A small brushed motor needs a pinion on its knurled 1.5 mm shaft to drive the first gear of a servo. Distances are from the motor's front face: the motor's boss ends at 1.2 mm, the shaft at 3.6 mm and the housing closes over it at 4.1 mm. The driven wheel (48 teeth, module 0.3, 20 degrees, shift -0.4) is 1 mm thick, from 2.2 to 3.2 mm, and its axis is 8.7 mm away; the ratio is 4.8:1. Motor and pinion go in together through a hole that narrows to 4.97 mm. The motor turns both ways at about 14,400 rpm and stalls at 8.4 mN m, in grease. Output is 200,000 servos a year, with one pinion in each.

With 48 teeth on the wheel and 8.7 mm between axes, the pinion gets 10 teeth. So few would be undercut, and a profile shift of +0.4 all but prevents that. It also leaves 0.52 mm of metal between the tooth roots and the bore. The tip diameter of 3.84 mm passes through the hole with more than 0.5 mm to spare on each side.

At stall the teeth carry 8.4 / 1.5 = 5.6 N, about 62 MPa, so brass C360 is strong enough. It is turned from rod, drilled, parted off and hobbed right through, since no shoulder stands in the way.

The pinion is 1.5 mm long and ends flush with the shaft. It covers the wheel's 1 mm with 0.1 mm to spare below and 0.4 mm above, so small errors in pressing depth cost no tooth width.

The 1.45 mm bore is 0.05 mm tight, and the shaft's knurl bites into the brass.

The part in OpenSCAD (millimetres):

```openscad
// Motor pinion. Z = 0 is its end toward the motor, 2.1 mm from the motor's front face; +Z points away from the motor.

$fn = 96;

pressure_angle = 20;
backlash = 0.015;
tooth_module = 0.3;
count = 10;
shift = 0.4;

motor_pinion_l = 1.5;
motor_shaft_d = 1.5;
eps = 0.01;

pitch_r = tooth_module * count / 2;
base_r = pitch_r * cos(pressure_angle);
tip_r = tooth_module * (count + 2 + 2 * shift) / 2;
root_r = pitch_r + tooth_module * (shift - 1.25);
thickness = tooth_module * (PI / 2 + 2 * shift * tan(pressure_angle)) - backlash;

function polar(radius, angle) = radius * [cos(angle), sin(angle)];

// Involute function, in degrees
function inv(angle) = tan(angle) * 180 / PI - angle;

// Half the angle that a tooth spans at radius r
function half_angle(r) =
    thickness / (2 * pitch_r) * 180 / PI + inv(pressure_angle) - inv(acos(min(base_r / r, 1)));

// Centre of the circle through three points
function arc_centre(a, b, c) =
    [(a * a) * (b.y - c.y) + (b * b) * (c.y - a.y) + (c * c) * (a.y - b.y),
     (a * a) * (c.x - b.x) + (b * b) * (a.x - c.x) + (c * c) * (b.x - a.x)]
    / (2 * (a.x * (b.y - c.y) + b.x * (c.y - a.y) + c.x * (a.y - b.y)));

// Points on the arc from a through b to c, less than half a turn
function three_point_arc(a, b, c, steps = 12) =
    let (m = arc_centre(a, b, c), u = a - m, v = c - m,
         start = atan2(u.y, u.x), sweep = atan2(cross(u, v), u * v))
    [for (i = [0 : steps]) m + polar(norm(u), start + sweep * i / steps)];

// Involute spur teeth, the first on +X.
module tooth_outline() {
    flank = [for (r = [base_r, (base_r + tip_r) / 2, tip_r]) [r, half_angle(r)]];
    foot = flank[0][1];
    land = flank[2][1];
    step = 360 / count;

    lower = [for (p = flank) polar(p[0], -p[1])];
    upper = [for (p = flank) polar(p[0], p[1])];
    tooth = concat(
        three_point_arc(lower[0], lower[1], lower[2]),
        [polar(tip_r, 0)],
        three_point_arc(upper[2], upper[1], upper[0]),
        [for (i = [0 : 8]) polar(root_r, foot + (step - 2 * foot) * i / 8)]
    );

    polygon([
        for (k = [0 : count - 1], p = tooth)
            let (a = k * step)
            [p.x * cos(a) - p.y * sin(a), p.x * sin(a) + p.y * cos(a)]
    ]);
}

difference() {
    linear_extrude(motor_pinion_l) tooth_outline();
    translate([0, 0, -eps])
        cylinder(d = motor_shaft_d - 0.05, h = motor_pinion_l + 2 * eps);
}
```
